This wall parts the dry electronics bay of a floor-cleaning robot from the wet side behind. One per robot, 300 a year. Datum: centre plane x = 0, floor z = 0, mm.
- Stands on the chassis at z 322. A roof sheet lies on its top edge: z 1,140, x ±288. Covers allow x ±320 at the foot, ±298 at the top.
- Units in front, M4, centre x/z ± half spacing: 10/1020 ±122/±65; -170/1010 ±42; 120/850 ±82; ±120/680 ±97/±45; -264/680 ±29; -170/520 ±57; ±50/520 ±42; 170/520 ±42; ±150/415 ±52; 0/418 ±62.
- Circuit board, M3: -110/845 ±74/±49.
- Front cover's pegs, M6: ±250/1025.
- A tank that swells has 10 mm pegs at ±283/520 and ±267/960.
- Cable grommets: 40 mm at ±60/372, ±175/356, ±222/930; 16 mm at -262/372.
- Rack sides join behind at x ±230. Actuator lugs at x ±13, z 495 bring up to 1,500 N vertically, 26 mm off the face.

One flat sheet does the dividing and the mounting. It is S235, so it welds to the chassis, rack sides and lugs and is powder-coated with them.

I take 4 mm because the units screw straight into it: M4 gets nearly six threads and M6 four, so no nuts are needed on the wet side. All holes are laser-cut in one setting, and those for M3, M4 and M6 are then tapped.

Two M4 holes lie too close to the right rack side, whose faces are at x -229 and -232: the hole at -227/520 touches it, and the one at -235/680 is 1 mm off. A weld there would run into their threads. The brief fixes both holes, so I'm asking the rack side's designer for two notches in its front edge, each 20 mm high and 5 mm deep, centred on z 520 and z 680, with no weld in them. The two rack sides are the same part, so the left one gets them too.

The outline is 608 mm wide at the foot and narrows to 576 at the top, which follows the covers and leaves them clear. The tank's 10 mm pegs enter 14 mm holes, so the tank can move 2 mm any way as it swells.

The lugs bring 1,500 × 26 mm = 39 N m at the actuator's limit. The rack sides stiffen the sheet to each side, but the local bending at the lugs is still to be tested.

CAD program (FreeCAD, mm):

```python
"""Bulkhead."""

import FreeCAD as App
import Part
from FreeCAD import Vector

AFT = Vector(0, 1, 0)
SIDES = (1, -1)
SEAM_Y = -570
FLOOR_Z = 322
BULKHEAD_Y = SEAM_Y
BULKHEAD_T = 4
BULKHEAD_TOP = (288, 1140)
HOOK_AT = (250, 1025)
SLIDING_HOLE = 14
ISOLATOR_AT, ISOLATOR_WAY = (-478, 372), -262
BOARD, BOARD_AT = (160, 110), (-110, 845)
UNITS = {  # bought units on the bulkhead: width, height, depth, places (x, z)
    "computer": (230, 160, 60, [(10, 1020)]),
    "modem": (70, 90, 26, [(-170, 1010)]),
    "safety relay": (150, 76, 45, [(120, 850)]),
    "motor driver": (180, 120, 42, [(-120, 680), (120, 680)]),
    "fan driver": (100, 76, 36, [(-170, 520)]),
    "charge relay": (44, 90, 44, [(-264, 680)]),
    "converter": (70, 76, 30, [(-50, 520), (50, 520)]),
    "contactor": (70, 80, 70, [(170, 520)]),
    "main fuse": (90, 36, 32, [(150, 415)]),
    "branch fuses": (110, 36, 32, [(0, 418)]),
    "return bar": (90, 36, 26, [(-150, 415)]),
}


def grid(xs, ys):
    return [(x, y) for x in xs for y in ys]


def both(v):
    return (v, -v)


def mirrored(half):
    """A whole outline from its +x half."""
    return [*half, *[(-x, z) for x, z in reversed(half)]]


def bore(d, places):
    """Cylinders through the bulkhead at points (x, z)."""
    return [Part.makeCylinder(d / 2, BULKHEAD_T + 2, Vector(x, BULKHEAD_Y - 1, z), AFT) for x, z in places]


HOOK_PEGS = [(x, HOOK_AT[1]) for x in both(HOOK_AT[0])]
TANK_PEGS = [(s * x, z) for s in SIDES for x, z in ((283, 520), (267, 960))]  # screw heads that enter the bulkhead
UNIT_SCREWS = [(x + s * (w / 2 + 7), z + up) for w, h, _, spots in UNITS.values() for x, z in spots for s in SIDES
    for up in (both(h / 2 - 15) if h > 100 else (0,))]
BOARD_HOLES = grid(both(BOARD[0] / 2 - 6), both(BOARD[1] / 2 - 6))


def plate(points, y, t):
    """A plate of (x, z) points, from y to y + t."""
    corners = [Vector(x, y, z) for x, z in points]
    return Part.Face(Part.makePolygon(corners + corners[:1])).extrude(AFT * t)


BULKHEAD_WAYS = [(s * x, z) for x, z in ((60, 372), (175, 356), (222, 930)) for s in SIDES]
ISOLATOR_GROMMET = (ISOLATOR_WAY, ISOLATOR_AT[1])

wall = plate(mirrored([(304, FLOOR_Z), (293, 1060), BULKHEAD_TOP]), BULKHEAD_Y, BULKHEAD_T)
holes = bore(6, HOOK_PEGS)
holes += bore(SLIDING_HOLE, TANK_PEGS)
holes += bore(4, UNIT_SCREWS)
holes += bore(3, [(BOARD_AT[0] + x, BOARD_AT[1] + z) for x, z in BOARD_HOLES])
holes += bore(40, BULKHEAD_WAYS)
holes += bore(16, [ISOLATOR_GROMMET])

result = wall.cut(holes)
Part.show(result)
```
